- The job: hold the unsprung front swivel castor of a floor robot 90 mm below its steel deck.
- Datum: the castor's mounting face; heights upward.
- Castor: M8 stem, 15 mm long, pointing up from the datum.
- Deck: underside at 90, 3 mm thick, with an 8.5 mm hole on the axis. It can be reached from above.
- Brace: a steel plate from 57 to 60, with a 20.3 mm hole on the axis.
- Worst load: the castor jams against a step while the drives push with 472 N. The force is level and acts 41 mm below the datum, from any side.
- The joint must be tightened with the castor already on, in the space below the brace.
- Splashed with dirty water. 2,000 a year.

The brace's hole sets the diameter: 20 mm bar slides through with 0.3 mm of play and needs turning only at its ends. At the brace the load makes 472 N x 99 mm = 47 N m, which is 60 MPa on the full section.

Both ends have M8 threads, tapped 18 mm deep, so the 15 mm stem seats on its flange and not on the thread's end. The upper hole stops 7 mm above the brace, where the bending peaks.

A smooth round post can't be held while its bolt is tightened, so a 6 mm hole for a bar crosses it at 32. If that hole happens to lie along the push, the section there sees 34.5 N m / 385 mm³ = 90 MPa. Aluminium 6061-T6 yields at about 276, so steel isn't needed.

CAD program (FreeCAD, mm):

```python
"""Castor post."""

import FreeCAD as App
import Part
from FreeCAD import Vector

X, Z = Vector(1, 0, 0), Vector(0, 0, 1)
PITCH = {3: 0.5, 4: 0.7, 5: 0.8, 6: 1, 8: 1.25}
CASTOR_H = 66
DECK_Z = 156
POST_D, POST_L, POST_THREAD = 20, DECK_Z - CASTOR_H, (18, 21)  # of the front castor

TOMMY_D, TOMMY_Z = 6, 32


def end_thread(at, way, d, depths):
    """A blind tapped hole with its drill's point."""
    core, (tapped, drilled) = (d - PITCH[d]) / 2, depths
    thread = Part.makeCylinder(d / 2, tapped, at, way)
    drill = Part.makeCylinder(core, drilled - tapped, at + way * tapped, way)
    point = Part.makeCone(core, 0, 0.6 * core, at + way * drilled, way)
    return thread.multiFuse([drill, point])


r = POST_D / 2
post = Part.makeCylinder(r, POST_L)
post = post.makeChamfer(0.5, [e for e in post.Edges if isinstance(e.Curve, Part.Circle)])
post = post.cut(end_thread(Vector(0, 0, 0), Z, 8, POST_THREAD))
post = post.cut(end_thread(Vector(0, 0, POST_L), -Z, 8, POST_THREAD))
# a bar holds it while it is tightened
post = post.cut(Part.makeCylinder(TOMMY_D / 2, 2 * POST_D, Vector(-POST_D, 0, TOMMY_Z), X))

result = post
Part.show(result)
```
